An outdoor terminal box is clamped to the end of a fixed steel shaft. This part keeps water out of the joint.

- Shaft's end face: 36.7 mm across, cut by two flats 30 mm apart. The threaded hole in its middle opens to 21 mm.
- Box: a flat pad, 44 mm across, with a 20.5 mm hole on the shaft's axis.
- A hollow M20 screw passes through the joint and clamps it until pad and shaft are 0.8 mm apart.
- Two 3 mm pins cross the joint, 15 mm from the axis on either side, midway between the flats. Their holes, 3.6 mm wide in the box and 3 mm in the shaft, are blind.
- Protection: IP66/67, at -25 to +40 °C. Traces of mineral oil may reach it from the shaft.
- Quantity: 3,000 a year.

The joint is flat and narrow, so a gasket cut from sheet is enough. NBR stands both water and traces of oil, and a steel-rule die cuts outline and holes in one stroke.

The sheet is 1 mm thick. Clamped to 0.8 mm, it is squeezed by 20%; a 0.8 mm sheet would not be squeezed at all.

At the shaft's flats the steel face is (30 - 21) / 2 = 4.5 mm wide, and the gasket covers all of it. The outline is a plain 40 mm circle, which lies within the box's pad. Beyond the flats its outer 5 mm has no steel behind it and seals nothing.

The middle hole is 20.5 mm, so the M20 screw passes with 0.25 mm all round and doesn't drag the rubber as it turns. Two 3 mm holes fit closely on the pins, which also hold the gasket in place while the box is fitted. Rubber at least 3.2 mm wide remains round them, but not all of it is squeezed, and the seal is narrowest here. Between the box's pin hole and the shaft's threaded hole it is 15 - 3.6 / 2 - 21 / 2 = 2.7 mm wide, still well over the sheet's thickness. Outside the pin it is only 36.7 / 2 - 15 - 3.6 / 2 = 1.55 mm, but water that gets past there ends in blind holes, with the 2.7 mm still before it.

The model, in FreeCAD:

```python
"""Shaft gasket."""

import FreeCAD as App
import Part
from FreeCAD import Vector

SHAFT_D = 40
NIPPLE_HOLE = 20.5
GASKET_T = 1
BOX_PIN = (3, 12)
BOX_PINS_APART = 30
BOX_PINS = [(0, side * BOX_PINS_APART / 2) for side in (-1, 1)]


def bore(piece, diameter, start, end, at=(0, 0)):
    """Takes a round hole along Z out of the piece."""
    hole = Part.makeCylinder(diameter / 2, abs(end - start), Vector(*at, min(start, end)))
    return piece.cut(hole)


def flat_ring(inside, outside, thickness):
    ring = Part.makeCylinder(outside / 2, thickness)
    return bore(ring, inside, 0, thickness)


gasket = flat_ring(NIPPLE_HOLE, SHAFT_D, GASKET_T)
for pin in BOX_PINS:
    gasket = bore(gasket, BOX_PIN[0], 0, GASKET_T, at=pin)

result = gasket
Part.show(result)
```
